We need the right half of the cover round a robot thumb's middle segment, 200 a year. Measured from the segment's lower hinge, with Z toward the tip and -Y on the gripping side, the next hinge is at Z 31.5. The frame inside is 15.2 mm wide and fills Y -8.7 to 8.0, with a fork to Y -10 below Z 8; it has an M1.6 thread in its side at Y 2.8, Z 7. The lower joint bends 70° and the upper one 75°, so the cover must stay clear of its neighbours in front. The left half meets this one at X 0 and brings a thread-forming M1.2 screw at Y -10.15, Z 14, which reaches 2.4 mm past the joint line. Objects of up to 2 kg may lie against the front. The rooms are dry.

Clearance in front comes first. The front wall exists only between about Z 8 and 24, and bevels above and below let both neighbours fold in. Below it, the side runs down in a round ear over the hinge.

The wall is 0.9 mm thick at the side, since the frame carries the drive. In front it is about 2.9 mm thick at its lower end and thins upward as the skin slopes inward. The M1.2 screw needs that thickness: its 1.05 mm pilot hole lies in the wall and is 3.2 mm deep, 0.8 mm more than the screw reaches.

I mill the half from 6061 and anodise it. One countersunk hole in the side takes the M1.6 screw. Four 1.2 mm holes lie behind the hinge, and a shallow V line runs along the side near the back.

CAD program (build123d, mm):

```python
"""Thumb middle shell right."""

from build123d import *

SHORT = 31.5
LONG = 36
HALF, FRONT, BACK, BACK_R = 8.5, -11.5, 9, 3
ROOM_X, ROOM_FRONT, ROOM_BACK, ROOM_R, BAY_X, BAY_FRONT = 7.6, -8.8, 8.1, 2, 5.5, -10.3
SHELL_SCREW = (2.8, 7)
OIL_HOLE = (0.5, 2)
CROSS_Y = -10.15
CROSS_SEAT = 5.6
CROSS_PILOT = 1.05
SEAM_DEPTH, SEAM_IN = 0.25, 3.4  # the seam of the thumb's back covers is engraved so far from their back
THUMB_L = 54
THUMB_HALF = 11
THUMB_STEP = 7.3
THUMB_SCREWS = [(3, 9.3), (-6.8, 9.3)]
X = Vector(1, 0, 0)
Z = Vector(0, 0, 1)
UP = (Align.CENTER, Align.CENTER, Align.MIN)


def outline(points):
    """A polygon; a third number rounds that corner."""
    with BuildSketch() as sketch:
        with BuildLine():
            Polyline([p[:2] for p in points], close=True)
        make_face()
        for u, v, *radius in points:
            if radius and radius[0]:
                fillet(sketch.vertices().sort_by_distance((u, v, 0))[0], radius[0])
    return sketch.sketch


def box(u, v, radius=0):
    return outline([(u[0], v[0], radius), (u[1], v[0], radius), (u[1], v[1], radius), (u[0], v[1], radius)])


def disc(at, radius):
    with BuildSketch() as sketch:
        with Locations(at):
            Circle(radius)
    return sketch.sketch


def both(half):
    return -half, half


def extrude_x(sketch, span, mode=Mode.ADD):
    """A side view (y, z), extruded over a span of x."""
    extrude(Plane.YZ.offset(span[0]) * sketch, span[1] - span[0], dir=X, mode=mode)


def extrude_z(sketch, span, mode=Mode.ADD):
    """A plan (x, y), extruded over a span of z."""
    extrude(Plane.XY.offset(span[0]) * sketch, span[1] - span[0], dir=Z, mode=mode)


def hole(at, along, d, depth, sink=0):
    """A hole from a point on a face; sink is the diameter of its countersink or lead-in."""
    with Locations(Plane(at, z_dir=along)):
        Cylinder(d / 2, depth, align=UP, mode=Mode.SUBTRACT)
        if sink:
            Cone(sink / 2, d / 2, (sink - d) / 2, align=UP, mode=Mode.SUBTRACT)


def cross_hole(at, d):
    extrude_x(disc(at, d / 2), both(2 * HALF), Mode.SUBTRACT)


SKINS = {"index": ((-6, SHORT), 4, 0.7, (FRONT, FRONT)), "middle": ((-6, LONG), 4, 0.7, (FRONT, FRONT)), "ring": ((-6, SHORT), 4, 0.7, (FRONT, FRONT)),
         "short middle": ((-7, SHORT), 5, 0.3, (FRONT, FRONT)), "long middle": ((-7, LONG), 5, 0.3, (FRONT, FRONT)),
         "thumb middle": ((-7, SHORT), 3, 1, (-14, -9.4)), "thumb base": ((SHORT - THUMB_L - 5, SHORT), 3, 2.6, (FRONT, FRONT))}
CROSS_Z = {"index": 12, "middle": 14, "ring": 14, "thumb middle": 14, "thumb base": 16.5}
OIL_HOLES = {"short middle": [OIL_HOLE], "long middle": [OIL_HOLE], "finger": [OIL_HOLE], "thumb": [OIL_HOLE, (2.2, 1.2), (0.1, -0.6), (-2.3, 5), (5, -2.9)],
             "thumb middle": [(4.5, 2.5), (2.7, 3), (3, 0.2), (6, -2.4)], "thumb base": [(5, SHORT - THUMB_L - 1), (6, 2), (-5, SHORT - THUMB_L - 2.8)]}


def shell_blank(kind, half=HALF):
    """The right half of a segment's skin: straight in front, bowed behind, with both long edges rounded."""
    span, front_r, belly, front = SKINS[kind]
    with BuildPart() as blank:
        with BuildSketch(Plane.YZ):
            with BuildLine():
                Polyline((BACK, span[0]), (front[0], span[0]), (front[1], span[1]), (BACK, span[1]))
                ThreePointArc((BACK, span[1]), (BACK + belly, sum(span) / 2), (BACK, span[0]))
            make_face()
        extrude(amount=half, dir=X)
        for end, radius in ((0, front_r), (-1, BACK_R)):
            fillet(blank.faces().sort_by(Axis.X)[-1].edges().sort_by(Axis.Y)[end], radius)
    return blank.part


def hollow_shell(side_view, bays=(), bay_x=BAY_X):
    """Trims the skin to its side view and cuts the room for the frame; bays thin the front wall where a crank or nut passes."""
    extrude_x(outline(side_view), (0, THUMB_HALF), Mode.INTERSECT)
    extrude_z(box(both(ROOM_X), (ROOM_FRONT, ROOM_BACK), ROOM_R), both(2 * LONG), Mode.SUBTRACT)
    for span in bays:
        extrude_x(box((BAY_FRONT, 0), span, 1.6), (0, bay_x), Mode.SUBTRACT)


def engrave(path):
    """A V groove along a path on a side face."""
    with BuildSketch(Plane(path @ 0, x_dir=X, z_dir=path % 0), mode=Mode.PRIVATE) as section:
        RegularPolygon(SEAM_DEPTH, 4)
    sweep(section.sketch, path, mode=Mode.SUBTRACT)


def shell_seams(kind):
    """The back cover's seam on each side face of a thumb shell's right half."""
    (start, end), _, belly, _ = SKINS[kind]
    y, step = BACK - SEAM_IN, (THUMB_STEP - start) / (end - start)
    arc = lambda x: Edge.make_three_point_arc((x, y, start), (x, y + belly, (start + end) / 2), (x, y, end))
    return {"thumb middle": [arc(HALF)], "thumb base": [arc(THUMB_HALF).trim(0, step), arc(HALF).trim(step + 0.04, 1)]}.get(kind, [])


def shell_screws(kind):
    return THUMB_SCREWS if kind == "thumb base" else [SHELL_SCREW]


def drill_shell(kind, side):
    """Seams, side screws, oil holes over the hinge, and the cross screw that draws the left half to the right one."""
    cross_z = CROSS_Z.get(kind)
    for seam in shell_seams(kind):
        engrave(seam)
    for y, z in shell_screws(kind):
        hole((HALF, y, z), -X, 1.8, 2, 3.1)
    for at in OIL_HOLES.get(kind, ()):
        cross_hole(at, 1.2)
    if cross_z and side > 0:
        hole((0, CROSS_Y, cross_z), X, CROSS_PILOT, 3.2)
    elif cross_z:
        hole((0, CROSS_Y, cross_z), X, 1.3, CROSS_SEAT)
        hole((CROSS_SEAT, CROSS_Y, cross_z), X, 2, 4)
    if side < 0:
        mirror(about=Plane.YZ, mode=Mode.REPLACE)


side = 1

view = [(12, -3.6), (-4.4, -4.6, 4), (-4.4, 5, 2), (-8.8, 8.2), (-13, 13.6), (-13, SHORT - 9), (-5, SHORT - 5.4), (12, SHORT - 5)]
with BuildPart() as shell:
    add(shell_blank("thumb middle"))
    hollow_shell(view)
    drill_shell("thumb middle", side)

result = shell.part
```
